- Passes a finger's push through the roof of a toy aircraft to a switch on the circuit board below.
- Datum: top of the switch's plunger at rest, z up. The plunger is 3.5 mm across, needs 1.6 N and moves 0.25 mm.
- The roof has a round-ended opening of 18.4 x 8.9 mm, centred over the plunger. Its inner land lies at z 6.9 and its outer face at about z 9.4.
- The button must not fall out when the aircraft is turned over, and the roof must never hold the switch down.
- It must be easy to find by touch.
- It is dropped in from above before the roof goes on. 100,000 a year.

With only 0.25 mm of switch travel, the heights matter more than the strength. The button is an ABS moulding of 18 x 8.5 mm, which leaves 0.2 mm all round in the opening.

A 20 x 10.5 mm flange, 1.1 mm thick, keeps it inside the roof. Its upper face lies at z 6.5, so there is 0.4 mm of free lift below the land and the roof cannot preload the switch. The top stands at z 10.9, about 1.5 mm proud, with a 0.9 mm rounded edge and a shallow finger dish.

The body is hollow, so the top stays close to the flange's thickness. A cross-shaped stem, 3.2 mm wide with 1 mm webs, runs down to the plunger. It stays straight without a thick core. But its webs thicken to 1.2 mm where they meet the top, which is only 1.1 mm thick under the dish and 1.3 mm beside it, so a slight sink mark will show there. If the mark is unwelcome, make the webs 0.5 mm thick at the tip and 0.7 mm at the root; the switch's 1.6 N then puts only about 0.5 MPa on the stem. The mould parts under the flange, and one core forms both hollow and stem.

The model, in build123d:

```python
"""Button. Heights count from the aircraft's feet: the top of the plunger, z 0 in the brief, is at z 32 here."""

import math
from build123d import *

WALL = 1.1
BUTTON = (18, 8.5)
BUTTON_TOP = 42.9
BUTTON_FLANGE = 38.5
BOARD = (39, 50, 1.0)
BOARD_Z = 26
BOARD_TOP = BOARD_Z + BOARD[2]
SWITCH_H = 5


def rib(xs, ys, tip, root, draft=0.6):
    """A rib that spans xs and ys at the height tip, and thickens toward its root."""
    (x0, x1), (y0, y1), grow = sorted(xs), sorted(ys), abs(tip - root) * math.tan(math.radians(draft))
    return Solid.make_loft([Wire.make_polygon([(x0 - g, y0 - g, z), (x1 + g, y0 - g, z), (x1 + g, y1 + g, z), (x0 - g, y1 + g, z)]) for g, z in ((grow, root), (0, tip))], ruled=True)


stem_end = BOARD_TOP + SWITCH_H
with BuildPart() as part:
    with BuildSketch(Plane.XY.offset(BUTTON_FLANGE)):
        SlotOverall(*BUTTON, rotation=90)
    extrude(amount=BUTTON_TOP - BUTTON_FLANGE, taper=1)
    fillet(part.edges().group_by(Axis.Z)[-1], 0.9)
    with BuildSketch(Plane.XY.offset(BUTTON_FLANGE)):  # flange, hollow and stem
        SlotOverall(BUTTON[0] + 2, BUTTON[1] + 2, rotation=90)
    extrude(amount=-WALL)
    with BuildSketch(Plane.XY.offset(BUTTON_FLANGE - WALL)):
        SlotOverall(BUTTON[0] - 2, BUTTON[1] - 2, rotation=90)
    extrude(amount=BUTTON_TOP - BUTTON_FLANGE - 0.2, taper=1, mode=Mode.SUBTRACT)
    add([rib((-1.6, 1.6), (-0.5, 0.5), stem_end, BUTTON_TOP - 1), rib((-0.5, 0.5), (-1.6, 1.6), stem_end, BUTTON_TOP - 1)])
    with BuildSketch(Plane.XY.offset(BUTTON_TOP)):  # finger dish
        SlotOverall(11, 2.8, rotation=90)
    extrude(amount=-0.2, mode=Mode.SUBTRACT)

result = part.part
```
